Two rotary drives of a robot arm meet at right angles here. The part joins the output of one to the output of the other.

Datum: centre of the first output face; z along its axis, away from the drive; y along the second axis.

- The second output face looks towards -y, centred at y = 48, z = 80.
- Each output is 76 mm across with twelve M4 threads on 57 mm, a 46.9 mm centring rim 6 mm high, and a 4.02 mm locating hole midway between two screws. Leads pass through the middle.
- The first output's threads are turned 15°, so none lies on the y axis.
- The locating hole lies at x = 24.7, y = 14.25 in the first output, and at x = 27.5, z = 87.4 in the second.
- Screws go in from the side away from each drive.
- A light cover is held by two M4 screws in each side edge, at y = 8 and 26.
- Peak torque: 157 N m from either drive.

A dozen are needed each year.

Two faces at 90° make an angle bracket, so it starts as thick aluminium angle and each leg is milled from its outer face. Such angle has a rounded inner corner, on which the nearest screw heads would sit, so an end mill also runs along the corner and leaves it square, with a radius of 1 mm at most. Both legs are 15.875 mm thick and 84 mm wide, with round ends that follow the 76 mm outputs.

Each leg has a 47 mm bore, which centres on the output's rim and lets the leads through. Twelve 4.5 mm holes surround it.

The narrowest section lies across a bore and two screw holes, with 28 mm of metal left. If it took all 157 N m in bending, stress would be 157,000 / (28 x 15.875² / 6) = 133 MPa, about half the yield.

Space is tight in the corner. With the first pattern turned by 15°, its 7 mm screw heads clear the second leg by 1.1 mm.

The locating holes are 3.98 mm, so that the pins press into this piece and slide into the drives.

The model, in CadQuery:

```python
"""Wrist. An angle between the outputs of axis 4 (the first) and axis 5 (the second)."""

import cadquery as cq

CLEAR = {3: 3.4, 4: 4.5, 5: 5.5, 6: 6.6, 8: 9, 10: 11, 12: 13.5}  # ISO 273, medium
BOTH = (-1, 1)

A4_FACE = 255
HUB_OFFSET = 335
A5_FACE = 48  # above axis 4
WRIST_W, WRIST_T = 84, 15.875
CLOCK_PIN = 4
CLOCK_TURN = 15
OUTPUT_PIN_TIGHT = 0.02

SMALL_SCREW = 4
SMALL_SHAFT_D = 35
SMALL_OUTPUT_PCD = 57
SMALL_PILOT = SMALL_SHAFT_D + 12  # the tube flange, which centres the next link
DRIVE_SCREWS = 12  # in the unit's flange, and in its output
A4_CLOCK = 180 / DRIVE_SCREWS  # this output is turned by half a pitch, so that the screws' heads clear the wrist's other leg
WRIST_REACH = HUB_OFFSET - A4_FACE
COVER_SCREW = 4

half = WRIST_W / 2

# z along axis 4, y along axis 5
A4_IN_WRIST = cq.Plane.XY()
A5_IN_WRIST = cq.Plane.XZ(origin=(0, A5_FACE, WRIST_REACH))

a4_outline = (
    cq.Sketch()
    .push([(0, (A5_FACE - half) / 2)])
    .rect(WRIST_W, A5_FACE + half)
    .reset()
    .vertices("<Y")
    .fillet(half - 0.01)
    .reset()
)
a5_outline = (
    cq.Sketch()
    .push([(0, (half - WRIST_REACH) / 2)])
    .rect(WRIST_W, WRIST_REACH + half)
    .reset()
    .vertices(">Y")
    .fillet(half - 0.01)
    .reset()
)

wrist = (
    cq.Workplane(A4_IN_WRIST)
    .placeSketch(a4_outline)
    .extrude(WRIST_T)
    .union(cq.Workplane(A5_IN_WRIST).placeSketch(a5_outline).extrude(WRIST_T))
)

for face, clock in ((A4_IN_WRIST, A4_CLOCK), (A5_IN_WRIST, 0)):
    # the pilot's bore, the output's screws and the dowel
    holes = (
        cq.Workplane(face)
        .circle(SMALL_PILOT / 2)
        .polarArray(SMALL_OUTPUT_PCD / 2, clock, 360, DRIVE_SCREWS)
        .circle(CLEAR[SMALL_SCREW] / 2)
        .polarArray(SMALL_OUTPUT_PCD / 2, clock + CLOCK_TURN, 360, 1)
        .circle((CLOCK_PIN - OUTPUT_PIN_TIGHT) / 2)
        .extrude(WRIST_T)
    )
    lead_in = cq.Solid.makeCone(SMALL_PILOT / 2 + 0.5, SMALL_PILOT / 2, 0.5, face.origin, face.zDir)
    wrist = wrist.cut(holes).cut(cq.Workplane(obj=lead_in))

# tapped holes for the cover's screws
for u in BOTH:
    wrist = wrist.cut(
        cq.Workplane("YZ", origin=(u * half, 0, 0))
        .pushPoints([(y, WRIST_T / 2) for y in (8, 26)])
        .circle(COVER_SCREW / 2)
        .extrude(-u * 10.5)
    )

result = wrist
```
